Under each motor of a spraying drone, a round housing of 78 mm is open at the bottom, 71.4 mm wide at the mouth, and holds the motor's controller. It needs a lid that also carries accessories. With the joint face's centre as datum and x pointing outward along the arm, the housing has four M3 threads on a 31.5 mm radius at 45°. A lamp 15 mm along x and 32 mm wide hangs beside the lid, centred at x = -34.5. Accessories fix from below with two M3 screws at y = ±14.2, which enter 6 mm. The heaviest is a 0.35 kg spray head with its centre about 160 mm below; allow 3 g sideways. Condensate and wash water must get out. Every motor gets the same lid, so the need is 6,000 a year.

A lid with ribs, bosses and an accessory mount, 6,000 times a year, suits die casting in A380. Holes and threads follow in a jig.

It is 73 mm across and 6 mm deep. Pockets 4 mm deep from the joint face leave a 2 mm floor inside a rim. A notch clears the lamp by 0.3 mm.

A rib along y joins the two accessory bosses. Below it a pad, 10 x 38 mm and 2 mm proud, gives the screws 8 mm of thread depth and keeps their tips inside the lid.

The jolt is 0.35 kg x 29.4 m/s² x 0.16 m = 1.65 N m. Along x it pries over the pad's 5 mm half width, which pulls each screw with about 165 N. Half the moment on each side bends the floor along the 38 mm pad with about 33 MPa, well under the casting's yield.

Outside walls have 2° of draft and the pockets 5°. Two 2.5 mm holes drain the housing.

CAD program (build123d, mm):

```python
"""Pod cover."""

import math
from build123d import *

def sin(angle):
    return math.sin(math.radians(angle))


def cos(angle):
    return math.cos(math.radians(angle))


def tan(angle):
    return math.tan(math.radians(angle))


def circle_of(radius, count, first=0):
    """Points evenly spaced on a circle."""
    return [(radius * cos(first + 360 * k / count), radius * sin(first + 360 * k / count)) for k in range(count)]


def four(x, y):
    """The corners of a centred rectangle."""
    return [(x, y), (-x, y), (-x, -y), (x, -y)]


PITCH = {2: 0.4, 2.5: 0.45, 3: 0.5, 4: 0.7, 5: 0.8, 6: 1}
CLEAR = {2: 2.4, 2.5: 2.9, 3: 3.4, 4: 4.5, 5: 5.5, 6: 6.6}
DRAFT = 1
CAST_DRAFT, CORE_DRAFT, CAST_CORNER = 2, 2.5, 1  # of die castings: outside, inside, and the least inside radius
COVER_SCREWS = circle_of(31.5, 4, 45)
COVER_D, COVER_T = 73, 6
COVER_POCKET = 4
COVER_RIM = 2.5
COVER_RIB = 3
COVER_CORNER = 2
COVER_BOSS = 7.5
NOZZLE_SCREWS, NOZZLE_MOUNT = [(0, -14.2), (0, 14.2)], (10, 38, 2)  # accessory mount: two M3 at 28.4 in the rib inside the cover, and the pad under it
COVER_DRAINS, COVER_DRAIN_D = [(-12, 26), (12, -26)], 2.5
LAMP = (15, 32, 13)
LAMP_X = -34.5
Z = Vector(0, 0, 1)


def outline(points):
    """A face through (x, y) corners; a third number rounds that corner."""
    spots, runs = [Vector(*p[:2]) for p in points], []
    for k, p in enumerate(points):
        here, radius = spots[k], p[2] if len(p) > 2 else 0
        back, on = (spots[k - 1] - here).normalized(), (spots[(k + 1) % len(spots)] - here).normalized()
        half = back.get_angle(on) / 2
        leg = radius / tan(half)
        runs.append((here + back * leg, here + (back + on).normalized() * (radius / sin(half) - radius), here + on * leg) if radius else (here,))
    edges = []
    for run, following in zip(runs, runs[1:] + runs[:1]):
        if len(run) == 3:
            edges.append(Edge.make_three_point_arc(*run))
        if (following[0] - run[-1]).length > 1e-6:
            edges.append(Edge.make_line(run[-1], following[0]))
    face = Face(Wire(edges))
    return face if face.normal_at().Z > 0 else -face


def kinks(builder, inner=None):
    """The sharp corners of a sketch in the making; inner picks the hollow (True) or the standing (False) ones."""
    sketch, found = builder.sketch_local, []
    for face in sketch.faces():
        edges = face.outer_wire().order_edges()
        for before, after in zip(edges, edges[1:] + edges[:1]):
            a, b, spot = before.tangent_at(1), after.tangent_at(0), after.position_at(0)
            if a.get_angle(b) > 1 and inner in (None, not face.is_inside(spot + (b - a).normalized() * 0.05)):
                found.append(sketch.vertices().sort_by_distance(spot)[0])
    return found


def drafted(face, amount, taper=DRAFT, both=False, mode=Mode.ADD):
    """Extrudes a flat face along its normal, or both ways from it, with walls that lean inward."""
    parting = Plane(face)
    prism = Solid.extrude(face, parting.z_dir * amount)
    half = prism.draft([wall for wall in prism.faces() if abs(wall.normal_at().dot(parting.z_dir)) < 0.5], parting, taper)
    body = half + half.mirror(parting) if both else half
    return body if mode == Mode.PRIVATE else add(body, mode=mode)


def frustum(d, start, way, length, taper=DRAFT, mode=Mode.ADD):
    """A boss or a cored hole that narrows from its start."""
    add(Solid.make_cone(d / 2, d / 2 - length * tan(taper), length, Plane(start, z_dir=way)), mode=mode)


def rod(d, start, way, length, mode=Mode.ADD):
    add(Solid.make_cylinder(d / 2, length, Plane(start, z_dir=way)), mode=mode)


def hole(d, start, way, depth):
    rod(d, start, way, depth, Mode.SUBTRACT)


def cover_casting():
    """Its middle rib takes the accessory's screws; z = 0 against the housing."""
    edge = LAMP_X + LAMP[0] / 2 + 0.3
    with BuildSketch() as plan:
        Circle(COVER_D / 2)
        with Locations((edge, 0)):
            RectangleRounded(COVER_D, LAMP[1] + 0.6, COVER_CORNER, align=(Align.MAX, Align.CENTER), mode=Mode.SUBTRACT)
    with BuildSketch() as pockets:
        Circle(COVER_D / 2 - COVER_RIM)
        with Locations(*NOZZLE_SCREWS):
            Circle(COVER_BOSS / 2, mode=Mode.SUBTRACT)
        Rectangle(COVER_RIB, COVER_D, mode=Mode.SUBTRACT)
        with Locations((edge + 2, 0)):
            Rectangle(COVER_D, COVER_D, align=(Align.MAX, Align.CENTER), mode=Mode.SUBTRACT)
        with Locations(*COVER_SCREWS):
            Circle(COVER_BOSS / 2, mode=Mode.SUBTRACT)
        fillet(kinks(pockets), COVER_CORNER)
    with BuildPart() as cover:
        drafted(-plan.face(), COVER_T, CAST_DRAFT)
        for pocket in pockets.faces():
            drafted(-pocket if pocket.normal_at().Z > 0 else pocket, COVER_POCKET, 2 * CORE_DRAFT, mode=Mode.SUBTRACT)
        fillet(cover.edges().filter_by_position(Axis.Z, -COVER_POCKET - 0.01, -COVER_POCKET + 0.01), CAST_CORNER)
        drafted(Pos(0, 0, -COVER_T) * -outline([(*p, 4) for p in four(NOZZLE_MOUNT[0] / 2, NOZZLE_MOUNT[1] / 2)]), NOZZLE_MOUNT[2], 2 * CAST_DRAFT)
        for x, y in NOZZLE_SCREWS:
            frustum(3 - PITCH[3], (x, y, 0), -Z, COVER_T, CORE_DRAFT, Mode.SUBTRACT)
    return cover.part


with BuildPart() as cover:
    add(cover_casting())
    for spots, d in ((COVER_SCREWS, CLEAR[3]), (NOZZLE_SCREWS, 3), (COVER_DRAINS, COVER_DRAIN_D)):
        for x, y in spots:
            hole(d, (x, y, 0), -Z, COVER_T + NOZZLE_MOUNT[2])

result = cover.part
```
